The rotor of a hand chopper needs a shaft that stands in the bowl, carries the blades and is driven from the lid. Heights are from the worktop.

- Bowl: a 6 mm pin rises from 7.2 to 17.2 mm.
- Drive: a pointed stub comes down to 62.2 mm. It has an 8.8 mm core and six splines, 12.8 mm across and 2.2 mm wide, pointed at 45 degrees. It must enter at any angle. The lid's lowest part there is at 72.7 mm.
- From below slide on a guide (7.6 to 16.5 mm) and a fixed blade hub (to 30 mm), both with 14.3 mm bores and flats 11.8 mm apart. The guide has a sprung barb that reaches in to 6.6 mm radius at 15.1 to 15.4 mm.
- Above them a second hub, 14.3 mm bore and 20 mm outside, swivels up to 47.5 mm. Its top 4.5 mm is cut away on one side, as far as a flat face 2.5 mm beyond the axis. Drive it there, with 180 degrees of swing.
- Torque: 840 N mm. It must rinse clean.
- 500,000 a year.

I mould the shaft in acetal, which runs well on the pin. A slide from each end cores it right through, so it rinses clean. The lower bore is 6.3 mm wide, for 0.3 mm of play.

The body is 14 mm thick. Flats 11.5 mm apart run up to 30.5 mm and key the guide and the fixed hub. Above them it is round, so the second hub can swivel. A groove 0.5 mm deep, with sloped sides, takes the guide's barb and lets it go again.

A shoulder at 48 mm stops the stack. From it hangs a dog, 5 mm wide, which runs in the upper hub's cut-away side and drives it at either end of the swing. Its flanks lie 2.5 mm off the axis, as the hub's face does, so the swing is the full 180 degrees.

The socket is 17.5 mm outside and ends at 72 mm, 0.7 mm below the lid. Its six grooves open in vees that meet in ridges, so the stub's points slide off them and turn the rotor into line. A 28 mm disc below the socket gives the fingers a grip.

The part in CadQuery (millimetres):

```python
"""Blade shaft."""

from math import radians, tan
import cadquery as cq

play, end_play, draft = 0.15, 0.5, 0.6  # running clearance a side; room along a stack of mouldings; least draft in degrees
pad_z = 7.2
pin_d = 6
pin_h = 10
wall = 1.8
splines = 6
spline_w = 2.2
spline_r = (4.4, 6.4)
shaft_d, shaft_flats, sleeve_d, shaft_top = 14, 11.5, 20, 72
grip_d, grip_z, socket_d, socket_z = 28, 57.5, 17.5, 61.5
stack = (7.6, 16.5, 30, 48)  # guide, fixed carrier, swivel carrier, shoulder
dog_w = 5
dog_h = 4.5
snap_z, snap_h, snap_depth = 14.9, 1, 0.5


def lean(height, angle=draft):
    return height * tan(radians(angle))


# Stands on the bowl's pin, and is open from end to end for rinsing. The socket's grooves open in vees,
# which meet in ridges and turn the stub's splines into line
r, shoulder = shaft_d / 2, stack[3]
bore, bore_top = pin_d / 2 + play, pad_z + pin_h + 0.5
core, crest, half = spline_r[0] + play, spline_r[1] + play, spline_w / 2 + play
vee = lean(crest, 180 / splines) - half + 0.1

side = [(half, socket_z), (half, shaft_top - vee), (half + vee, shaft_top)]
groove = cq.Workplane("YZ").polyline(side + [(-y, z) for y, z in side[::-1]]).close().extrude(crest)
socket = groove
for i in range(1, splines):
    socket = socket.union(groove.rotate((0, 0, 0), (0, 0, 1), i * 360 / splines))
socket = socket.intersect(
    cq.Workplane("XZ")
    .polyline([(0, socket_z), (core - 0.5, socket_z), (socket_d, socket_z + socket_d - core), (0, socket_z + socket_d - core)])
    .close()
    .revolve(360, (0, 0, 0), (0, 1, 0))
)

# Corners (radius, z) or (radius, z, fillet radius)
corners = [
    (bore - lean(pin_h), bore_top), (bore, pad_z, 1), (r - 0.8, pad_z), (r, pad_z + 1.5), (r, snap_z - snap_depth),
    (r - snap_depth, snap_z), (r - snap_depth, snap_z + snap_h), (r, snap_z + snap_h + snap_depth), (r, shoulder),
    (sleeve_d / 2, shoulder + 0.05), (sleeve_d / 2, shoulder + 1.6, 0.5), (r, shoulder + wall), (r, grip_z - 1.3),
    (grip_d / 2, grip_z - 1.1, 0.8), (grip_d / 2, grip_z + 1.1, 0.8), (socket_d / 2, grip_z + 1.4, 1), (socket_d / 2, shaft_top, 0.6),
    (core + lean(shaft_top - socket_z), shaft_top), (core, socket_z), (core - lean(socket_z - bore_top, 1), bore_top + 2),
]
profile = cq.Sketch().polygon([c[:2] for c in corners + corners[:1]])
for u, v, radius in (c for c in corners if len(c) == 3):
    profile = profile.reset().vertices(cq.selectors.NearestToPointSelector((u, v, 0))).fillet(radius)
profile = profile.reset()

flats = (
    cq.Workplane("XY", origin=(0, 0, pad_z))
    .pushPoints([(0, -(shaft_flats + 4) / 2), (0, (shaft_flats + 4) / 2)])
    .rect(shaft_d, 4)
    .extrude(stack[2] + end_play - pad_z)
)

dog = (
    cq.Workplane("XY", origin=(0, 0, shoulder + 0.5))
    .circle(sleeve_d / 2)
    .circle(r - 1)
    .extrude(-dog_h - 0.3)
    .intersect(
        cq.Workplane("XY", origin=(0, 0, shoulder))
        .box(sleeve_d, dog_w, 4 * dog_h, centered=(False, True, True))
    )
)

result = (
    cq.Workplane("XZ")
    .placeSketch(profile)
    .revolve(360, (0, 0, 0), (0, 1, 0))
    .cut(socket)
    .cut(flats)
    .union(dog)
)
```
